A cross bar joins the heads of two wooden table legs, 482 mm apart inside, and hooks into slots in two rails to lock the table's height. Measured from mid-length, the rails are 24 mm wide and centred at ±200 mm, with slots that narrow to 13 mm; blocks fill the space from ±213 mm to the legs, bored 12.3 mm and crossed by a 3 mm pin at ±227 mm, and the legs have 12.3 mm sockets 18 mm deep. At full load each rail presses on the bar with 837 N; it is wet with salt water all season and handled at every change of height. Yearly need: 300.

The rail's load acts 13 mm from the face of the block, so the bar bends with 837 N x 13 mm = 10.9 N m. A solid 12 mm rod has a section modulus of 170 mm³, which gives 64 MPa at that face and somewhat more just inside, where the wood gives a little. Bright drawn 316 stainless has a proof stress of 380 MPa, and it stands salt without a coating that the slots would rub off.

At 12 mm the stock diameter passes the 13 mm slots and leaves 0.3 mm in the sockets for epoxy, so the rod needs no turning. I saw it to 516 mm, which puts 17 mm into each leg and leaves 1 mm at the socket floor.

Two 3 mm cross holes, 454 mm apart and parallel, take the pins. They are drilled in a jig. They lie 14 mm inside the blocks.

The part in CadQuery (millimetres):

```python
"""Locking bar."""

import cadquery as cq

BOARD = 24
GAP = 2.5  # between wooden faces that move
PITCH = 50
RAIL_Y = 4 * PITCH
BAR_D, BAR_DEPTH = 12, 18  # bright drawn 1.4401 rod, 380 MPa proof stress
BLOCK_GAP = 1
PIN_D = 3
OUTER_Y = RAIL_Y + 2 * (BOARD + GAP)
OUTER_SPAN = 2 * OUTER_Y - BOARD
BAR_L = OUTER_SPAN + 2 * (BAR_DEPTH - 1)
BLOCK_T = BOARD + 2 * GAP - BLOCK_GAP
BLOCK_Y = (OUTER_SPAN - BLOCK_T) / 2

pin_holes = (
    cq.Workplane("XZ")
    .pushPoints([(0, end * BLOCK_Y) for end in (-1, 1)])
    .circle(PIN_D / 2)
    .extrude(BAR_D, both=True)
)
bar = cq.Workplane("XY").cylinder(BAR_L, BAR_D / 2).cut(pin_holes)

result = bar
```
